First shaft of a cart's reducer: it takes the motor's torque and drives the first gear. Distances are along its axis from the case's split, positive toward the motor.

- Gear: module 1.5, 66 teeth, 10 degrees left-handed, 20 mm wide, centred at -18, on a centre distance of 63.2 mm. The wanted ratio is about 3.9.
- Ball bearings: 17 x 40 x 12 from -42 to -54, and 40 x 68 x 15 from 42 to 57.
- Lip seal for a 40 mm shaft, from 76 to 83.
- Motor: flange face at 102, shaft 24 x 50 mm with an 8 x 7 x 25 key near its flange end.
- Torque 7.6 N m, peak 15.3, at 1,500 rpm, both ways, in oil.
- There is no room for a coupling.
- 100 a year.

Without a coupling, the shaft itself must become a sleeve over the motor's shaft. So pinion, journals and sleeve are one piece of 16MnCr5: turned, bored, hobbed, case-hardened and ground.

The centre distance and the gear leave 17 teeth, right-handed, a ratio of 3.88. At peak they carry 2 × 15.3 / 0.0259 = 1.2 kN, about 130 MPa at the root. The teeth are 22 mm wide, so the gear stays covered if it sits 1 mm off. The shaft beside them is 21 mm, just below the root, so the hob runs out freely.

A 47 mm collar seats the large bearing. Beyond it the sleeve is 39.9 mm, so that bearing slides over the seal's track without marking it.

The 24 mm bore ends 3 mm behind the motor's shaft. A wider groove behind the keyway takes the slotting chips, and leaves a wall of 4.2 mm.

CAD program (FreeCAD, mm):

```python
"""Input pinion."""

import math
import FreeCAD as App
import Part
from FreeCAD import Vector

JOURNAL_GRIP, SMALL_GRIP = 0.02, 0.01  # m6 under large bearings, k5 under small ones
TRACK_PLAY, SEAL_LEAD = 0.1, (1.5, 4)  # a lip's track is h11, so that rings pass without scoring it, and begins with a 20 degree cone
HELIX, PRESSURE_ANGLE, BACKLASH = 10, 20, 0.12
PINION_TEETH = 17
STAGES = [(1.5, 66), (2, 65), (2.5, 65)]  # module and teeth of the gear, from the motor on
MESH_Z, MESH_W = (-18, 24, -17), (20, 24, 40)  # middle and face width of each stage
ROOM = 42
NOSE_BEARING = (17, 40, 12)
INPUT_BEARING = (40, 68, 15)
INPUT_SEAL = (40, 62, 7)
INPUT_TRACK = INPUT_SEAL[0] - TRACK_PLAY
MOTOR_Z = 102  # the motor's flange face
MOTOR_SHAFT_D, MOTOR_SHAFT_L, MOTOR_KEY = 24, 50, (8, 7, 25, 4, 3.3)
SLEEVE_END, SLEEVE_FLOOR = MOTOR_Z - 6, MOTOR_Z - MOTOR_SHAFT_L - 3
SLEEVE_RELIEF = (31.5, MOTOR_Z - 38, MOTOR_Z - 32)  # chip room behind the keyway


def half_section(points):
    """The section of a round piece, from (radius, z) points."""
    corners = [Vector(r, 0, z) for r, z in points]
    return Part.Face(Part.makePolygon(corners + corners[:1]))


def shaft_section(steps, start, lead=1):
    """The section of a shaft from (diameter, z at which it ends) steps, with a lead-in at both ends and where a seal's lip climbs on its track."""
    sizes, ends, points = [0, *[d for d, _ in steps], 0], [start, *[z for _, z in steps]], []
    for before, d, after, low, high in zip(sizes, sizes[1:], sizes[2:], ends, ends[1:]):
        for beside, z, way in ((before, low, 1), (after, high, -1)):
            drop, run = SEAL_LEAD if d == INPUT_TRACK and beside < d else (0, 0) if beside else (lead, lead)
            points += [(d / 2 - drop, z), (d / 2, z + way * run)][::way] if drop else [(d / 2, z)]
    return half_section([(0, start), *points, (0, ends[-1])])


def helical_teeth(teeth, module, middle, width):
    """Involute teeth; at the middle of the face a tooth points along +X."""
    lean = math.radians(HELIX)
    pressure = math.atan(math.tan(math.radians(PRESSURE_ANGLE)) / math.cos(lean))
    pitch = module * teeth / 2 / math.cos(lean)
    base, tip, root = pitch * math.cos(pressure), pitch + module, pitch - 1.25 * module
    twist = width * math.tan(lean) / pitch
    foot = max(base, root)
    radii = [foot + (tip - foot) * (k / 5) ** 1.5 for k in range(6)]

    def point(radius, tooth, side):
        roll = math.acos(min(base / radius, 1))
        half = math.pi / 2 / teeth - BACKLASH / 2 / pitch + math.tan(pressure) - pressure - math.tan(roll) + roll
        angle = 2 * math.pi * tooth / teeth + side * half - twist / 2
        return Vector(radius * math.cos(angle), radius * math.sin(angle), 0)

    def flank(tooth, side):
        curve = Part.BSplineCurve()
        curve.interpolate([point(r, tooth, side) for r in radii])
        return curve.toShape()

    edges = []
    for k in range(teeth):
        if foot > root:
            edges.append(Part.makeLine(point(root, k, -1), point(foot, k, -1)))
        edges.append(flank(k, -1))
        edges.append(Part.Arc(point(tip, k, -1), point(tip, k, 0), point(tip, k, 1)).toShape())
        edges.append(flank(k, 1))
        if foot > root:
            edges.append(Part.makeLine(point(foot, k, 1), point(root, k, 1)))
        edges.append(Part.Arc(point(root, k, 1), point(root, k + 0.5, 0), point(root, k + 1, -1)).toShape())

    # a straight sweep, turned by a helix beside it
    spine = Part.Wire([Part.makeLine(Vector(0, 0, 0), Vector(0, 0, width))])
    helix = Part.Wire(Part.makeHelix(2 * math.pi * width / twist, width, pitch).Edges)
    sweep = Part.BRepOffsetAPI.MakePipeShell(spine)
    sweep.setAuxiliarySpine(helix, True, 0)
    sweep.add(Part.Wire(edges))
    sweep.build()
    sweep.makeSolid()
    return sweep.shape().translated(Vector(0, 0, middle - width / 2))


def journal(bearing):
    return bearing[0] + (JOURNAL_GRIP if bearing[0] > 50 else SMALL_GRIP)


INPUT_STEPS = [(journal(NOSE_BEARING), -ROOM), (21, ROOM - 6), (47, ROOM), (journal(INPUT_BEARING), ROOM + INPUT_BEARING[2]), (INPUT_TRACK, SLEEVE_END)]


def pinion_shaft(steps, start, stage):
    shaft = shaft_section(steps, start).revolve(Vector(0, 0, 0), Vector(0, 0, 1), 360)
    teeth = helical_teeth(PINION_TEETH, STAGES[stage][0], MESH_Z[stage], MESH_W[stage] + 2)  # right-handed
    return shaft.fuse(teeth).removeSplitter()


relief, low, high = SLEEVE_RELIEF
pinion = pinion_shaft(INPUT_STEPS, -ROOM - NOSE_BEARING[2], 0)
bore = MOTOR_SHAFT_D / 2
sleeve = half_section([(0, SLEEVE_FLOOR), (bore, SLEEVE_FLOOR), (bore, low), (relief / 2, low), (relief / 2, high), (bore, high), (bore, SLEEVE_END - 1), (bore + 1, SLEEVE_END), (0, SLEEVE_END)])
pinion = pinion.cut(sleeve.revolve(Vector(0, 0, 0), Vector(0, 0, 1), 360))
keyway = Part.makeBox(bore + MOTOR_KEY[4], MOTOR_KEY[0], SLEEVE_END - high, Vector(0, -MOTOR_KEY[0] / 2, high))
pinion = pinion.cut(keyway).removeSplitter()

result = pinion
Part.show(result)
```
